- Service door at the back of a robot; behind it are the electronics. It also lets the cooling air out.
- Datum: floor under the drive axle; x forward, z up, y from the middle.
- Body shell: outer face at x = −254 at z = 476, leaning forward to x = −220 at z = 936, slightly crowned across.
- Opening in it: y = ±102, z = 492 to 916.
- Threads in the shell: M4 at y = ±114, z = 510 and 900.
- Two hooks, joined to the door's inside at y = ±60, rest on the opening's lower edge.
- Below: screw heads and washers reach z = 470. Above: the display's neck begins at about z = 980.
- Air: from a 60 mm fan; at least 600 mm² of outlet near the top, too small for fingers.
- Load: a 50 N tug. 50 a year.

The door lies on a leaning, crowned shell, so a flat sheet would gape. It is thermoformed in 3 mm ABS to the shell's own surface, held 0.2 mm off it, then trimmed, drilled and painted.

It measures 256 × 460 mm. That overlaps the opening by 26 mm at the sides, where the screws need room, 16 mm at the bottom and 20 mm at the top. Its lower edge at z = 476 clears the washers beneath by 6 mm.

The hooks take the weight, so the four screws only hold the door shut. Their 4.5 mm holes are countersunk, which keeps the heads out of the way of sleeves and cloths.

Warm air collects at the top, so the outlet is there: three rows of eight 6 mm holes between z = 820 and 850. Together they open 24 × 28.3 = 679 mm², and none admits a finger.

CAD program (FreeCAD, mm):

```python
"""Door."""

import math
import FreeCAD as App
import Part
from FreeCAD import Vector

LEFT = Vector(0, 1, 0)
CLEAR = 4.5  # M4, ISO 273, medium

HALF_WIDTH, CORNER, CROWN = 225, 90, 0.03
WALL = 3
HEM_Z = 58
BODY = [(-263, 20, -171, 20), (-261, 200, -170, 200), (-256, 424, -166, 424), (-248, 636, -160, 636), (-238, 803, -152, 795),
        (-229, 895, -147, 875), (-219, 938, -144, 912), (-201, 970, -139, 942), (-168, 1000, -124, 972), (-130, 1027, -103, 998),
        (-82, 1058, -64, 1031), (-34, 1090, -19, 1066), (24, 1126, 18, 1094), (63, 1135, 34, 1102), (92, 1128, 43, 1099),
        (109, 1100, 47, 1082), (115, 1050, 48, 1045), (115, 980, 48, 980), (115, 850, 47, 850), (113, 600, 44, 600),
        (111, 300, 42, 300), (110, 20, 42, 20)]
DOOR_HALF = 128
DOOR_Z = (476, 936)
DOOR_SCREWS = [(114, z) for z in (510, 900)]


def spline(points, parameters):
    curve = Part.BSplineCurve()
    curve.interpolate(Points=points, Parameters=parameters)
    return curve.toShape()


def skin(inset=0):
    """The left half of the body, lofted from 25 beyond its middle plane out to the flank, inset under the outer face."""
    middle = [Vector(r[0], 0, r[1]) for r in BODY]
    flank = [Vector(r[2], 0, r[3]) for r in BODY]
    run = [0.0]
    for a, b in zip(middle, middle[1:]):
        run.append(run[-1] + (b - a).Length)
    spine = spline(middle, run)
    inward = [LEFT.cross(spine.tangentAt(t)) for t in run]
    last = math.radians(87)
    start = HALF_WIDTH - CORNER
    stations = [(y, 0) for y in (-25, 10, 45, 80, 110)] + [(start, last * k / 7) for k in range(8)]
    sections = []
    for y, turn in stations:
        rise = math.sin(turn) / math.sin(last)
        points = []
        for m, f, n in zip(middle, flank, inward):
            reach = f - m - n * (CROWN * HALF_WIDTH)
            lean = math.atan(reach.dot(n) * math.tan(turn) / CORNER)
            under = inset * (1 - rise * math.sin(lean)) / math.cos(lean)
            p = m + n * (CROWN * (y + CORNER * rise) + under) + reach * ((1 - math.cos(turn)) / (1 - math.cos(last)))
            points.append(Vector(p.x, y + (CORNER - inset) * rise, m.z if m.z < HEM_Z else p.z))
        sections.append(Part.Wire([spline(points, run), Part.makeLine(points[-1], points[0])]))
    return Part.makeLoft(sections, True, False, False, 8)


def on_skin(body, y, z):
    """The point on the skin's back, and the direction out of it."""
    inside = Part.makeLine(Vector(-400, y, z), Vector(0, y, z)).common(body)
    point = min((v.Point for v in inside.Vertexes), key=lambda p: p.x)
    face = min(body.Faces, key=lambda f: f.distToShape(Part.Vertex(point))[0])
    out = face.normalAt(*face.Surface.parameter(point))
    return point, out if out.x < 0 else out * -1


# left half
outer = skin(-WALL - 0.2)
inner = skin(-0.2)
box = Part.makeBox(110, DOOR_HALF, DOOR_Z[1] - DOOR_Z[0], Vector(-300, 0, DOOR_Z[0]))
half = outer.common(box).cut(inner)

tools = [Part.makeCylinder(3, 50, Vector(-270, y, z), Vector(1, 0, 0))
         for y in range(10, 71, 20) for z in (820, 835, 850)]  # air outlet
for y, z in DOOR_SCREWS:
    point, out = on_skin(outer, y, z)
    tools.append(Part.makeCylinder(CLEAR / 2, 6, point - out * 5, out))
    # 45 degree countersink, from 0.5 above the skin
    tools.append(Part.makeCone(CLEAR / 2, CLEAR / 2 + 2.75, 2.75, point - out * 2.25, out))
for tool in tools:
    half = half.cut(tool)

# both halves
result = half.fuse(half.mirror(Vector(0, 0, 0), LEFT)).removeSplitter()
Part.show(result)
```
